A sheet-steel pocket in a vehicle's nose holds an obstacle sensor. It needs a small foot on each side to hold it down on the deck.

- The pocket's side wall is 2 mm steel, its outer face 33 mm from the centreline.
- The deck is flat, with an M5 thread 46 mm from the centreline. The screw head is 9.5 mm across.
- The pocket must shift about 0.5 mm any way, to line up with the nose opening.
- Pocket and sensor weigh about 1.2 kg. Allow 30 N on each foot for jolts.
- Dry indoor use; 600 a year.

The screw stands 13 mm out from the pocket wall, so a flat tab lying on the deck reaches it directly. I cut it from 4 mm S235 by laser; it needs no bend and welds to the pocket along one straight edge.

It is 22 × 20 mm. The hole's centre is 13 mm from the welded edge, which leaves 8 mm between screw head and wall for the weld and the key. A 6 mm hole on an M5 screw gives the 0.5 mm of shift each way. Beyond the hole 6 mm of metal remains, and the two free corners are rounded to 5 mm.

At the weld, 30 N × 13 mm over 20 × 4²/6 = 53 mm³ gives 7 MPa, so thickness is set by welding and handling rather than load.

The model, in CadQuery:

```python
"""Pocket ear. The origin is the centre of the screw hole at the deck's surface, not the centreline; the pocket's wall is at x = -13."""

import cadquery as cq

CLEAR = {3: 3.4, 4: 4.5, 5: 5.5, 6: 6.6, 8: 9, 10: 11}  # ISO 273 medium
THIN = 2
FRAME_T = 4
FACE_Y = 828
RECESS_W = 62
POCKET_Y = 760
POCKET_SCREW = (46, -772)
EAR_SIZE = (22, 20)
POCKET_FOLD = [(s * (RECESS_W / 2 + THIN), y) for s in (1, -1) for y in (-FACE_Y, THIN - POCKET_Y)[::s]]

result = (
    cq.Workplane("XY")
    .box(*EAR_SIZE, FRAME_T, centered=(False, True, False))
    .translate((POCKET_FOLD[0][0] - POCKET_SCREW[0], 0, 0))
    .edges("|Z and >X")
    .fillet(5)
    .faces(">Z")
    .workplane(origin=(0, 0, 0))
    .hole(CLEAR[5] + 0.5)
)
```
